A belt drives the hollow input shaft of a robot's swivel reducer, and this is the wheel on that shaft. The shaft is 56 mm across and stands 17 mm out of the reducer's case, with a 5 x 5 x 12 mm parallel key that begins 1 mm from its end. The belt is a 9 mm wide HTD type with 5 mm pitch. It comes from a 26-tooth pulley on a motor that gives 1.27 Nm, three times that at peak, and up to 6,500 rpm. The reduction here should be about 1.7 to 1. The motor's pulley has a flange on the side away from the reducer only. Yearly need is 400, for a closed, dry housing.

Forty-four teeth give 44 / 26 = 1.69 and a peak torque of 1.27 × 3 × 1.69 = 6.4 Nm. They also leave metal round the large bore: 4.3 mm under the grooves, and 2 mm where the keyway is cut. A much smaller wheel would have its grooves break into the keyway.

I turn it from 6061-T6, mill the grooves and broach the keyway. It is 14 mm long, so it fits the 17 mm of free shaft. The toothed part is 12 mm wide for the 9 mm belt. A single 2 mm flange, 73 mm across, goes on the reducer's side; with the motor pulley's flange opposite, the belt is held both ways. The key carries the torque. An M4 set screw opposite it only keeps the wheel from sliding.

CAD program (CadQuery, mm):

```python
"""Swivel input pulley."""

import math
import cadquery as cq

# HTD pulley along z: a flange up to z = start, then the teeth. A key drives it, and a set screw keeps it in line.
teeth, pitch, bore, width, screw, start = 44, 5, 56, 12, 4, 2
across, deep = 3, 2.1  # groove
r = teeth * pitch / math.tau - 0.57
rim = round(r + 2, 1)
height = start + width
screw_at = start + width / 2
chamfer = 0.3

# DIN 6885: square, deep in the hub
key, key_deep = 5, 2.3

pulley_profile = [
    (bore / 2 + chamfer, 0),
    (rim - chamfer, 0),
    (rim, chamfer),
    (rim, start),
    (round(r, 2), start),
    (round(r, 2), height),
    (bore / 2 + chamfer, height),
    (bore / 2, height - chamfer),
    (bore / 2, chamfer),
]
part = cq.Workplane("XZ").polyline(pulley_profile).close().revolve(360, (0, 0), (0, 1))

grooves = (
    cq.Workplane("XY", origin=(0, 0, start))
    .polarArray(r - deep + across / 2 + 1.5, 0, 360, teeth)
    .slot2D(3 + across, across)
    .extrude(width)
)
keyway = cq.Workplane("XY").box(bore / 2 + key_deep, key, height, centered=(False, True, False))

# The set screw lies opposite the key, in the floor of a groove.
over = 0.5
screw_depth = round(r - bore / 2 + 3 * 0.7, 1)
set_screw = (
    cq.Workplane("YZ", origin=(-r - over, 0, screw_at))
    .circle(screw / 2)
    .extrude(over + screw_depth)
)

result = part.cut(grooves).cut(keyway).cut(set_screw)
```
